A hollow baby penguin, 22.2 mm across, floats in the bath and clings to its mother by a magnet that must never get out, even after falls from 0.85 m; this part is its rear half. With zero at the seam on the baby's axis, the ABS front half has a bore 20.4 mm wide and 2.1 mm deep with a key 2 mm wide at the back, which stands 1.1 mm out from the bore's floor, and its belly pocket, open to the rear, holds a magnet 5 mm wide that ends 6 mm ahead of the seam with its top 6 mm below the axis. At the tail, 21 mm behind the seam, sits a pair of feet on a strap 1.2 mm thick with two 1.7 mm holes, 2.6 mm to each side, and the whole baby should weigh only about 5 g.

Low weight asks for a thin wall, so this is an ABS shell of 1.2 mm, thickening to 1.9 mm at the seam where its lip begins, moulded and drawn along its axis. ABS cements to the front half and makes the float tight.

A stepped lip, 2 mm long and 0.9 mm thick, enters the front half's bore. It gives the cement a long path and hides it from outside. A notch in the lip takes the key, so that feet and beak line up.

The magnet's pocket is open towards this half. A finger 1.7 mm wide at its root reaches forward from the tail, lies over the magnet and drops 1.8 mm behind its end. With the shells cemented, the magnet is shut in even if its own bond fails.

Two dowels of 1.6 mm locate the feet. The gate's mark lies under the strap, which hides it. Creases and leg pads are moulded in.

CAD program (CadQuery, mm):

```python
"""Baby rear shell."""

import math
import cadquery as cq

DRAFT = 0.7  # degrees, on bores, ribs and bosses
SLOPE = math.tan(math.radians(DRAFT))
CEMENT = 0.05  # bond line
RIB = 1.1  # at the root
TAIL = 42
BABY_WALL = 1.2
TAIL_EDGE = 1.2
BABY = 0.47  # the baby's feet are the mother's at this scale
BABY_R = 11.1
BABY_NOSE, BABY_TAIL = -26.6, 21
BABY_REAR = ((0, BABY_R), (7, 10.6), (14, 9.2), (BABY_TAIL, 6.4))
BABY_SEAM_EDGE = 0.2
BABY_LIP_R, BABY_LIP, BABY_LIP_T, BABY_KEY = 10.2, 2, 0.9, 2  # stepped lip at the baby's seam, and the key that clocks it
FOOT = ((0, 6.7, 0), (5, 7.5, 12), (17.2, 12, 1.4), (17.7, 4.5, 3), (23.2, 0, 2))
BABY_FOOT_FACES = (5, 6.7, 0.15, 0.4)
LEG_L, LEG_FLARE = 13, 0.6  # the legs that blend from the flanks into the feet
THIGH = ((33, -5.3), (28, -4.5), (22, -3.2), (17.5, -1.6), (14.2, 0.6), (12.2, 3.2), (11, 6.2))  # (x, z) of the crease round each thigh
CREASE_R, CREASE_DEPTH = 0.7, 0.2
BABY_YOKE = 1.2
BABY_DOWEL_D = 1.6
BABY_DOWEL_Y = 2.6
MAGNET_L, MAGNET_W, MAGNET_H, MAGNET_PLAY = 8, 5, 2.5, 0.05
BABY_MAGNET_X, BABY_MAGNET_Z = -10, -7.3


def across(x):
    """The workplane across the axis at x; its own x and y are Y and Z."""
    return cq.Workplane("YZ", origin=(x, 0, 0))


def turned(*points):
    """A solid of revolution about X through points (x, radius)."""
    return cq.Workplane("XY").polyline(points).close().revolve(360, (0, 0, 0), (1, 0, 0))


def rib(x0, x1, y, z, width, height):
    """A block along X that tapers from its root at x0 to x1."""
    return across(x0).center(y, z).rect(width, height).extrude(x1 - x0, taper=DRAFT)


def rounded_end(line, x, radius):
    """The edges of a hull line that turns into the flat at x through an arc."""

    def centre(t):
        return line.positionAt(t) + line.tangentAt(t).cross(cq.Vector(0, 0, radius))

    low, high = 0.0, 1.0
    for _ in range(40):
        t = (low + high) / 2
        if centre(t).x < x - radius:
            low = t
        else:
            high = t
    arc = cq.Edge.makeTangentArc(line.positionAt(t), line.tangentAt(t), cq.Vector(x, centre(t).y, 0))
    return [line.trim(line.paramAt(0.0), line.paramAt(t)), arc]


def hull(profile, inset=0):
    """Half a hull as one solid. With an inset it is the room inside, which runs 1 past the seam."""
    line = cq.Edge.makeSpline([cq.Vector(x, r, 0) for x, r in profile])
    outline = [line]
    if inset:
        steps = [k / 14 for k in range(15)]
        line = cq.Edge.makeSpline(
            [line.positionAt(t) + line.tangentAt(t).cross(cq.Vector(0, 0, inset)) for t in steps],
            tangents=[line.tangentAt(0), line.tangentAt(1)],
            scale=False,
        )
        outline = rounded_end(line, profile[-1][0] - inset, inset / 2)
    seam, end = outline[0].startPoint(), outline[-1].endPoint()
    past = [cq.Vector(-1, seam.y + SLOPE, 0)] if inset else []
    rim = [seam, *past, cq.Vector((past or [seam])[0].x, 0, 0), cq.Vector(end.x, 0, 0), end]
    section = cq.Face.makeFromWires(cq.Wire.assembleEdges([*outline, *cq.Wire.makePolygon(rim).Edges()]))
    return cq.Workplane(obj=section).revolve(360, (0, 0, 0), (1, 0, 0))


def legs(tail, k, faces):
    """The two pads on a tail that carry the feet's section forward into the flanks."""
    inner, outer, _, fall = faces
    pads = []
    for x, grow in ((tail, 0), (tail - LEG_L * k, LEG_FLARE * k)):
        high, edge = FOOT[0][1] * k + grow, outer + grow - fall * (FOOT[0][1] / FOOT[2][1]) ** 2
        pad = (
            across(x)
            .moveTo(edge, high)
            .threePointArc((outer + grow, 0), (edge, -high))
            .lineTo(inner * 0.7, -high)
            .lineTo(inner * 0.7, high)
            .close()
        )
        pads.append(pad.val().fillet2D(1.6 * k, pad.vertices(">Y").vals()))
    return cq.Workplane(obj=cq.Solid.makeLoft(pads)).mirror("XZ", union=True)


def creases(profile, k):
    """The fine grooves round both thighs; they run out at their ends."""
    body = hull(profile)
    skin = body.faces("not %PLANE").val()
    points = []
    for n, (x, z) in enumerate(THIGH):
        x, z = x * profile[-1][0] / TAIL, z * k
        ray = cq.Edge.makeLine(cq.Vector(x, 0, z), cq.Vector(x, 2 * BABY_R, z))
        at = max((v.Center() for v in ray.intersect(body.val()).Vertices()), key=lambda p: p.y)
        out = k * (CREASE_R + (0.1 if n in (0, len(THIGH) - 1) else -CREASE_DEPTH))
        points.append(at + skin.normalAt(at).normalized() * out)
    path = cq.Edge.makeSpline(points)
    start = cq.Plane(origin=path.startPoint(), normal=path.tangentAt(0))
    return cq.Workplane(start).circle(CREASE_R * k).sweep(path).mirror("XZ", union=True)


def dowel(x, d, length):
    return turned((x, 0), (x, d / 2), (x + length - 0.3, d / 2), (x + length, d / 2 - 0.3), (x + length, 0))


back, top = BABY_MAGNET_X + MAGNET_L / 2 + MAGNET_PLAY, BABY_MAGNET_Z + MAGNET_H / 2 + MAGNET_PLAY
lip = BABY_LIP_R - CEMENT - 0.03
inside = lip - BABY_LIP_T

magnet_room = (
    cq.Workplane("XZ")
    .polyline([
        (BABY_NOSE, top + 0.3),
        (back, top),
        (back, top - 1.8),
        (-BABY_LIP, -inside - 0.2),
        (-BABY_LIP, -BABY_R),
        (BABY_NOSE, -BABY_R),
    ])
    .close()
    .extrude(MAGNET_W, both=True)
)
finger = (  # it shuts the magnet in
    rib(BABY_TAIL - 1, BABY_MAGNET_X, 0, top - 1.3, RIB + 0.6, 6)
    .cut(magnet_room)
    .intersect(
        hull(BABY_REAR, BABY_WALL / 2).union(
            turned((BABY_NOSE, 0), (BABY_NOSE, lip - 0.3), (0, lip - 0.3), (0, 0))
        )
    )
)

room = hull(BABY_REAR, BABY_WALL).intersect(
    turned((0, 0), (0, inside), (BABY_TAIL, inside - BABY_TAIL * SLOPE), (BABY_TAIL, 0))
)
shell = (
    hull(BABY_REAR)
    .edges("<X")
    .fillet(BABY_SEAM_EDGE)
    .edges(">X")
    .fillet(TAIL_EDGE * BABY)
    .cut(creases(BABY_REAR, BABY))
    .union(legs(BABY_TAIL, BABY, BABY_FOOT_FACES))
    .cut(room)
    .union(turned((0, inside), (0, lip + 0.03), (-BABY_LIP + 0.3, lip), (-BABY_LIP, lip - 0.2), (-BABY_LIP, inside + 0.03)))
    .cut(rib(-BABY_LIP - 0.2, -BABY_LIP / 2 + 0.1, 0, lip, BABY_KEY + 2 * CEMENT, 3))
    .union(finger)
)
for side in (1, -1):
    shell = shell.union(dowel(BABY_TAIL, BABY_DOWEL_D, BABY_YOKE).translate((0, side * BABY_DOWEL_Y, 0)))

result = shell
```
